This piece is the lowest tier of a display engine and looks like a ribbed oil sump. It spaces the engine 24 above its stand. Nothing is inside it and it holds no liquid.

Take the centre of its underside as datum, x lengthwise, z up. Below is the stand's flat top, 2 thick and 60 wide. Above, at z = 24, is the pan's flat floor, 2 thick and 223 × 55. Stand and pan are each fixed to this piece by 2.2 × 6.5 tapping screws at (−97, ±17) and (100, ±17), driven from inside the stand and from inside the pan. The cylinders above are at x = ±18, ±54 and ±90, and the sides should echo them.

The engine's weight on it is about 10 N. Both long sides are in full view, indoors. Make 30,000 a year.

Stand and pan already close both ends, so this is a frame without a floor: ABS, 223 × 56 at the top, with walls of 2. Weight is no issue at 10 N. The look and the tool decide the shape.

Four columns, 5.8 across at the foot, run the full height and take a screw from each end. Each has two pilot holes 11 deep with 2 of solid plastic between them, so opposing screws can't meet. A web ties each column to the side wall.

Under every cylinder, on both sides, there is a recess 24 wide and 21 high with six upright ribs. The recess runs out at the bottom edge, so the mould half below forms it in a straight pull and no slide is needed. It is at most about 2.4 deep, and the inside steps in behind it to keep the wall 2 thick, against sink marks. This inner step ends at z = 23, 2 above the recess. If it ran on to the top edge, it would leave a bar 3 high and 4.3 thick over each recess, which could sink in full view. The webs, at the foot as thick as the wall, can leave a faint sink too, but only among the ribs of the end recesses.

The foot tucks in by 1.8 all round, and the rear end has a step 13 high and 3.5 deep. A step 5 deep would come too close to the last recess on each side: up to z = 4 the corner between them would be solid, at most about 4 × 4, and could sink as well. Above that the core would have only a sliver of steel there, from nothing to 0.9 thick, which could break. The step of 3.5 leaves the core a gap of at least 1.2 there.

CAD program (CadQuery, mm):

```python
"""Sump."""

import math
import cadquery as cq

WALL = 2
DRAFT = 0.6
PILOT = 1.8
BOSS = 5.2
SUMP_L, SUMP_W, SUMP_H, SUMP_STEP, PANEL_L, PANEL_H, PANEL_RIBS = 223, 56, 24, (3.5, 13), 24, 21, (1.7, 5.1, 8.5)


def mirrored(*points):
    """The points and their images in both axes."""
    return sorted({(i * x, j * y) for x, y in points for i in (-1, 1) for j in (-1, 1)})


def along(xs, y=0):
    return [(x, y) for x in xs]


def shifted(points, dx, dy):
    """The points moved away from both axes."""
    return [(x + dx * math.copysign(1, x), y + dy * math.copysign(1, y)) for x, y in points]


PITCH = 36
CYLINDERS = [PITCH * (2.5 - k) for k in range(6)]
SUMP_SCREWS = [(x, y) for x in (-97, 100) for y in (-17, 17)]
HERE = [(0, 0)]


def block(length, width, z0, z1, at=HERE, taper=DRAFT):
    """Rectangular blocks from z0 to z1, narrowing toward z1."""
    plane = cq.Plane(origin=(0, 0, z0), xDir=(1, 0, 0), normal=(0, 0, z1 - z0))
    return cq.Workplane(plane).pushPoints(at).rect(length, width).extrude(abs(z1 - z0), taper=taper)


def boss(d, z0, z1, at=HERE, taper=DRAFT):
    """Round bosses from z0 to z1, narrowing toward z1."""
    height = abs(z1 - z0)
    end = d / 2 - height * math.tan(math.radians(taper))
    cone = cq.Solid.makeCone(d / 2, end, height, cq.Vector(0, 0, z0), cq.Vector(0, 0, z1 - z0))
    return cq.Workplane("XY").pushPoints(at).eachpoint(lambda loc: cone.moved(loc))


def pilot(mouth, end, at=HERE):
    """A cored hole in which a tapping screw forms its thread."""
    return boss(PILOT, mouth, end, at, taper=0.8)


def sump_body(inset=0):
    """Tucked in at the foot, with a step under the rear end."""
    step_l, step_h = SUMP_STEP
    length, width = SUMP_L - 2 * inset, SUMP_W - 2 * inset
    return (
        cq.Workplane("XY")
        .rect(length - 2 * 1.8, width - 2 * 1.8)
        .workplane(offset=5)
        .rect(length - 2 * 0.2, width - 2 * 0.2)
        .workplane(offset=SUMP_H - 5)
        .rect(length, width)
        .loft(ruled=True)
        .cut(block(2 * (step_l + inset + 1), 2 * SUMP_W, 0, step_h + inset, [(-SUMP_L / 2, 0)], taper=4))
    )


def sump_room():
    return (
        sump_body(WALL)
        .cut(block(PANEL_L + 3.6, 4, 0, PANEL_H + WALL, mirrored(*along(CYLINDERS, SUMP_W / 2 - 2.6))))
        .cut(boss(BOSS + 0.6, 0, SUMP_H, SUMP_SCREWS))
        .cut(block(2, 8, 0, SUMP_H - 1, shifted(SUMP_SCREWS, 0, 4)))
    )


# a recess with six ribs left standing in it
panel = (
    block(PANEL_L, 10, 0, PANEL_H)
    .faces(">Z")
    .edges("<X or >X")
    .fillet(2.5)
    .cut(block(1.6, 3.6, PANEL_H, 0, mirrored(*along(PANEL_RIBS, 5))))
)
panels = (
    cq.Workplane("XY")
    .pushPoints(mirrored(*along(CYLINDERS, SUMP_W / 2 + 2.4)))
    .eachpoint(lambda loc: panel.val().moved(loc))
)

sump = (
    sump_body()
    .cut(sump_room())
    .cut(pilot(0, SUMP_H / 2 - 1, SUMP_SCREWS))
    .cut(pilot(SUMP_H, SUMP_H / 2 + 1, SUMP_SCREWS))
    .cut(panels)
)

result = sump
```
